Design the face of our serving robot: the front half of its head, with two ears. Datum: middle of the screen, x sideways, y up, z towards the guest, mm.

- Back half meets it at z −33. Outline there: 192 wide, y −139 to 166, R42; ears from R27.5 at (±66,131) to R20 at (±77,171), inner flanks from R22 at (±50,145) to R18 at (±75,169); a crown between them to y 172.
- Screws from behind, 2.9 tapping, at (±80,−100) and (±80,104); the back half's lands end at z −18.
- Display 143×229×4.5, under a 1.5 mm bezel 172×283, R32, centred at y 13.5, flush at z 0. Its flat cable leaves rearward.
- Camera 16×14, 6 deep, at y 128.
- Half openings on the joint: speaker ovals 72×38 at y 52, both sides; six 2.5 mm microphone holes on top, pitch 12, in a groove 68×4.5, 0.8 deep.

Guests press up to 50 N near the display's corner. Wiped daily; 3,000 a year.

Every press pushes the display inward, so it should rest on solid plastic and not hang on tape. It is laid in from the front, into a pocket with 0.5 mm of play, and rests on a ledge 8 mm wide all round. The ledge is 2.5 mm thick. If 50 N bears on 50 mm of it, the stress is about 8 MPa. The opening inside the ledge lets the flat cable out. The bezel covers the joint from a recess 1.5 mm deep, with 0.2 mm round it.

The shell is moulded in PC-ABS with 2.5 mm walls, for its toughness and finish. Only the rim round the bezel is thicker, up to 4 mm, so the first mouldings must be checked there for sink marks. The joint runs through the middle of the ears, so they narrow towards the front and leave the mould without slides. The sides have 1.5° of draft. The ears end in flat faces 14 mm ahead of the joint.

Speaker and microphone openings are half cut-outs in the edge. Four bosses reach back to z = −18 to meet the other half's lands, so no screw shows on the face.

The model, in CadQuery:

```python
"""Head front."""

import math
import cadquery as cq

WALL = 2.5
GAP = 0.2
SIDES = (1, -1)  # left, right
PILOT = {2.2: 1.8, 2.9: 2.3, 3.5: 2.8}  # for tapping screws in plastic
HEAD_W, HEAD_LOW, HEAD_HIGH, HEAD_R, HEAD_SEAM, HEAD_DRAFT = 192, -139, 166, 42, -33, 1.5  # the shells part through the ears' middle
EAR_ROOT, EAR_TIP, EAR_FACE = (66, 131, 27.5), (77, 171, 20), 14  # centre and radius; the flat front, ahead of the seam
EAR_BLEND = (50, 145, 22), (75, 169, 18)  # the ears' inner flanks slope down to the crown
CROWN_W, CROWN_HIGH, CROWN_FRONT = 104, 172, -14
CROWN_TIP, CROWN_R = (88, 128, 9.5), 7  # its shoulders run out into the head
OVAL_V, OVAL_L, OVAL_W = 52, 72, 38
BEZEL_W, BEZEL_LOW, BEZEL_HIGH, BEZEL_R, BEZEL_T = 172, -128, 155, 32, 1.5
LENS_V = 128
DISPLAY, DISPLAY_PLAY, DISPLAY_LEDGE = (143, 229, 4.5), 0.5, 8  # it lies in a pocket of the head's front, on a ledge all round
FRONT_CAMERA = (16, 14, 6)
MIC_COUNT, MIC_PITCH, MIC_GROOVE = 6, 12, (68, 4.5, 0.8)
HEAD_SCREWS = [(x, v) for x in (80, -80) for v in (-100, 104)]


def facing_down(z):
    return cq.Workplane(cq.Plane((0, 0, z), (1, 0, 0), (0, 0, -1)))


def rounded(width, height, radius):
    return cq.Sketch().rect(width, height).vertices().fillet(radius)


def ear(side, inset, root, tip):
    """The front half of an ear, cut off at its flat front."""
    (x0, y0, r0), (x1, y1, r1) = root, tip
    r0, r1, length = r0 - inset, r1 - inset, math.hypot(x1 - x0, y1 - y0)
    slope = math.asin((r0 - r1) / length)
    middle = (slope + math.pi / 2) / 2
    plane = cq.Plane((side * x0, y0, HEAD_SEAM), (y1 - y0, -side * (x1 - x0), 0), (0, 0, 1))
    half = (
        cq.Workplane(plane)
        .moveTo(r0 * math.cos(slope), r0 * math.sin(slope))
        .lineTo(r1 * math.cos(slope), length + r1 * math.sin(slope))
        .threePointArc((r1 * math.cos(middle), length + r1 * math.sin(middle)), (0, length + r1))
        .lineTo(0, -8)
        .lineTo(r0 - 8, -8)
        .close()
        .revolve(180, (0, 1), (0, 0))
    )
    ahead = (
        cq.Workplane("XY", origin=(0, 0, HEAD_SEAM + EAR_FACE - inset))
        .rect(500, 500)
        .extrude(100)
    )
    return half.cut(ahead)


def crown(inset):
    """The ridge between the ears."""
    x, v, r = CROWN_TIP
    bend = math.tan(math.atan2(CROWN_HIGH - v, x - CROWN_W / 2) / 2)
    low = (x - inset / bend, v + inset)
    high = (CROWN_W / 2 - inset * bend, CROWN_HIGH - inset)
    face = (
        cq.Sketch()
        .polygon([low, high, (-high[0], high[1]), (-low[0], low[1]), low])
        .vertices("<Y")
        .fillet(r - inset)
        .reset()
        .vertices(">Y")
        .fillet(20 - inset)
        .reset()
    )
    return (
        cq.Workplane("XY", origin=(0, 0, HEAD_SEAM))
        .placeSketch(face)
        .extrude(CROWN_FRONT - HEAD_SEAM - inset, taper=HEAD_DRAFT)
        .faces(">Z")
        .edges()
        .fillet(CROWN_R - inset)
    )


def head_body(inset=0.0):
    """The front half of the head, with ears and crown."""
    depth = -HEAD_SEAM - (inset + BEZEL_T if inset else 0)
    body = (
        cq.Workplane("XY", origin=(0, (HEAD_LOW + HEAD_HIGH) / 2, HEAD_SEAM))
        .placeSketch(rounded(HEAD_W - 2 * inset, HEAD_HIGH - HEAD_LOW - 2 * inset, HEAD_R - inset))
        .extrude(depth, taper=HEAD_DRAFT)
        .faces(">Z")
        .edges()
        .fillet(7 - inset)
        .union(crown(inset))
    )
    for side in SIDES:
        for ends in ((EAR_ROOT, EAR_TIP), EAR_BLEND):
            body = body.union(ear(side, inset, *ends))
    return body


def display_pocket(wall=0.0):
    """The display's room under the bezel; with a wall, the tub round it."""
    grown = DISPLAY_PLAY + wall
    return (
        facing_down(-BEZEL_T)
        .placeSketch(rounded(DISPLAY[0] + 2 * grown, DISPLAY[1] + 2 * grown, 2 + grown))
        .extrude(DISPLAY[2] + wall, taper=1)
    )


bezel = (
    cq.Workplane("XY", origin=(0, (BEZEL_HIGH + BEZEL_LOW) / 2, 0))
    .placeSketch(rounded(BEZEL_W + 2 * GAP, BEZEL_HIGH - BEZEL_LOW + 2 * GAP, BEZEL_R + GAP))
    .extrude(-BEZEL_T)
)
window = (
    cq.Workplane("XY")
    .placeSketch(rounded(DISPLAY[0] - 2 * DISPLAY_LEDGE, DISPLAY[1] - 2 * DISPLAY_LEDGE, 12))
    .extrude(-10)
)
camera = (
    cq.Workplane("XY", origin=(0, LENS_V, 0))
    .placeSketch(rounded(FRONT_CAMERA[0] + 1, FRONT_CAMERA[1] + 1, 2.5))
    .extrude(-5)
)

# Half of each lies in either shell: two speaker ovals, and the microphones' holes in their groove.
ovals = cq.Workplane("YZ", origin=(0, OVAL_V, HEAD_SEAM)).slot2D(OVAL_L, OVAL_W).extrude(100, both=True)
groove = (
    cq.Workplane("XZ", origin=(0, CROWN_HIGH - MIC_GROOVE[2], HEAD_SEAM))
    .slot2D(*MIC_GROOVE[:2])
    .extrude(-MIC_GROOVE[2] - 1)
)
mics = (
    cq.Workplane("XZ", origin=(0, CROWN_HIGH - 5, HEAD_SEAM))
    .rarray(MIC_PITCH, 1, MIC_COUNT, 1)
    .circle(2.5 / 2)
    .extrude(-8)
)

shell = (
    head_body()
    .cut(head_body(WALL))
    .cut(bezel)
    .union(display_pocket(WALL))
    .cut(display_pocket())
    .cut(window)
    .cut(camera)
    .cut(ovals)
    .cut(groove)
    .cut(mics)
)

for x, v in HEAD_SCREWS:  # bosses
    boss = cq.Solid.makeCone(
        6.2 / 2, 6.2 / 2 - 15 * math.tan(math.radians(1)), 15, cq.Vector(x, v, -3), cq.Vector(0, 0, -1)
    )
    pilot = cq.Solid.makeCone(
        PILOT[2.9] / 2, PILOT[2.9] / 2 - 14 * math.tan(math.radians(0.5)), 14, cq.Vector(x, v, -18), cq.Vector(0, 0, 1)
    )
    shell = shell.union(cq.Workplane(obj=boss)).cut(cq.Workplane(obj=pilot))

result = shell
```
